Design the rotor of a 270° hydraulic actuator, 400 a year: oil at up to 3 MPa turns it in a chamber of 17.2 mm bore and 9.2 mm length, with 0.8 N m of torque, 350 N of side load and 10 N on the output end. Measured from the chamber's middle, sealing washers of 5.7 mm bore run on an 8 mm hub at ±4.5 mm, bushes of 4.5 mm bore and 2.85 mm length begin at ±5.15 mm and take end thrust, 4.5 x 1 O-rings sit in 6.2 mm bores at ±8.6 mm, and the housing ends at 9.9 mm on the output side and 9.8 mm on the other. Both ends carry 4 mm hubs with set screws, fixed stops on a barrier, whose nose is rounded to 1.7 mm beside the hub, leave room for a 3 mm vane, and the vane's moulded seal needs a groove 1.4 mm wide whose floor lies 1.7 mm from the chamber's walls; within 6.1 mm of the axis that floor follows a 3.25 mm radius out through the hub's ends, where the seal laps the washers.

Torque passes from vane to shaft with no joint if both are one piece, so I cut it from hardened and tempered 420 stainless bar: turned as a disc on two journals, then milled, with the journals ground.

The vane's tip clears the bore by 0.1 mm. Its root has a 1.6 mm fillet. Counting only the 5.8 mm of length that the seal groove leaves solid, 3 MPa bends it with about 34 MPa.

A 5.6 mm collar at each end of the hub centres the washer and bears on the bush, with 0.05 mm of play per side. The journals are 4.47 mm and the ends 3.97 mm, so tips and flats pass the O-rings, whose bore closes to 4.2 mm. A 20° cone then opens each ring onto its journal.

Flats 0.5 mm deep take the set screws. At 0.8 N m the section beside a flat sees 96 MPa at most.

The model, in build123d:

```python
"""Vane shaft. Shaft, hub and vane in one piece, about the middle of the hub; the vane points along +x."""

from build123d import *

PLAIN_HALF_L = 6.2  # length of the plain half, the housing's half on the output side, without its spigot
PLAIN_BOSS_H = 3  # the centring spigot
NICK = 0.1  # least break
BORE_D = 17.2
HUB_D = 8
CHAMBER_L = 9.2
PORT_DEPTH = 5.3  # its share in the port half
PLAIN_DEPTH = CHAMBER_L - PORT_DEPTH
RUN_GAP = 0.1  # at the vane's tip and the barrier's nose
END_GAP = 0.1  # between each floor and the vane
SLIP = 0.03  # clearance of a piece that runs or is pushed in
SHAFT_D = 4
END_D = SHAFT_D - SLIP  # ground 4 e7
SHAFT_L = 34
OUTPUT_L = 7  # beyond the spigot
TAIL_CHAMFER = 0.4
FLAT_DEPTH = 0.5
FLAT_R = 0.75  # run-out of the flats
OUTPUT_FLAT_L = 3.5
OUTPUT_FLAT_BACK = 1.3  # from the tip
TAIL_FLAT_L = 5
SHOULDER_R = 0.2
HUB_L = CHAMBER_L - 2 * END_GAP
COLLAR_D, COLLAR_L = 5.6, 0.6  # at each end of the hub: centres the hub washer, and bears end thrust on the bush
BEARING_BORE = 4.5
JOURNAL_D = BEARING_BORE - SLIP  # thicker than the shaft's ends, so that tips and flats pass the O-rings untouched
JOURNAL_L = 4
CONE_L = 0.7  # 20 degree lead-in from each end up to its journal, inside the boss
COLLAR_END = HUB_L / 2 + COLLAR_L  # lengths along the shaft count from the middle of the hub
JOURNAL_END = COLLAR_END + JOURNAL_L
OUTPUT_TIP = CHAMBER_L / 2 + PLAIN_HALF_L - PLAIN_DEPTH + PLAIN_BOSS_H + OUTPUT_L
TAIL_TIP = OUTPUT_TIP - SHAFT_L
VANE_T = 3
VANE_R = BORE_D / 2 - RUN_GAP
VANE_ROOT_R = 1.6
GROOVE_W = 1.4
VANE_SEAL_H, VANE_SQUEEZE = 1.9, 0.2  # 10.5%, for low drag
VANE_GROOVE = VANE_SEAL_H - VANE_SQUEEZE  # depth, from the faces that the seal bears on
GROOVE_RUN_OUT_R = 3.25  # the slitting cutter's radius
GROOVE_RUN_OUT_X = 6.1  # where it stops, clear of the collar
UP = (Align.CENTER, Align.CENTER, Align.MIN)


def rims(part, d, *heights):
    """The circular edges of diameter d at these heights."""
    circles = part.edges().filter_by(GeomType.CIRCLE)
    return [e for e in circles if abs(2 * e.radius - d) < 1e-4 and any(abs(e.arc_center.Z - z) < 1e-4 for z in heights)]


def vane_core():
    """What the seal groove leaves of the vane, and the groove's run-out into the hub, in the plane of x and the axis."""
    end = CHAMBER_L / 2 - VANE_GROOVE
    with BuildSketch() as core:
        Rectangle(BORE_D / 2 - VANE_GROOVE, 2 * end, align=(Align.MIN, Align.CENTER))
        Rectangle(GROOVE_RUN_OUT_X, 2 * (end + GROOVE_RUN_OUT_R), align=(Align.MIN, Align.CENTER))
        with Locations(*[(GROOVE_RUN_OUT_X, side * (end + GROOVE_RUN_OUT_R)) for side in (1, -1)]):
            Circle(GROOVE_RUN_OUT_R, mode=Mode.SUBTRACT)
    return core.sketch


core = vane_core()
with BuildPart() as shaft:
    # hub and vane
    with BuildSketch() as rotor:
        Rectangle(BORE_D, VANE_T, align=(Align.MIN, Align.CENTER))
        Circle(VANE_R, mode=Mode.INTERSECT)
        Circle(HUB_D / 2)
        fillet([v for v in rotor.vertices() if abs(v.Y) > 1 and v.X < HUB_D / 2], VANE_ROOT_R)
    extrude(amount=HUB_L / 2, both=True)
    with BuildSketch(Plane.XZ):
        Rectangle(BORE_D / 2, CHAMBER_L, align=(Align.MIN, Align.CENTER))
        add(core, mode=Mode.SUBTRACT)
    extrude(amount=GROOVE_W / 2, both=True, mode=Mode.SUBTRACT)
    # collars, and journals with their cones
    Cylinder(COLLAR_D / 2, 2 * COLLAR_END)
    Cylinder(JOURNAL_D / 2, 2 * JOURNAL_END)
    with Locations(Plane.XY.offset(JOURNAL_END), Plane.YX.offset(JOURNAL_END)):
        Cone(JOURNAL_D / 2, END_D / 2, CONE_L, align=UP)
    fillet(rims(shaft, COLLAR_D, -HUB_L / 2, HUB_L / 2) + rims(shaft, JOURNAL_D, -COLLAR_END, COLLAR_END), SHOULDER_R)
    # both ends
    with Locations((0, 0, TAIL_TIP)):
        Cylinder(END_D / 2, SHAFT_L, align=UP)
    chamfer(rims(shaft, END_D, TAIL_TIP), TAIL_CHAMFER)
    chamfer(rims(shaft, END_D, OUTPUT_TIP), NICK)
    # flats for set screws: the tail's lies on the vane's side, the output's opposite
    flat = SHAFT_D / 2 - FLAT_DEPTH
    with BuildSketch(Plane.XZ):
        with Locations((flat, TAIL_TIP)):
            RectangleRounded(SHAFT_D, 2 * TAIL_FLAT_L, FLAT_R, align=(Align.MIN, Align.CENTER))
        with Locations((-flat, OUTPUT_TIP - OUTPUT_FLAT_BACK)):
            RectangleRounded(SHAFT_D, OUTPUT_FLAT_L, FLAT_R, align=(Align.MAX, Align.MAX))
    extrude(amount=SHAFT_D, both=True, mode=Mode.SUBTRACT)

result = shaft.part
```
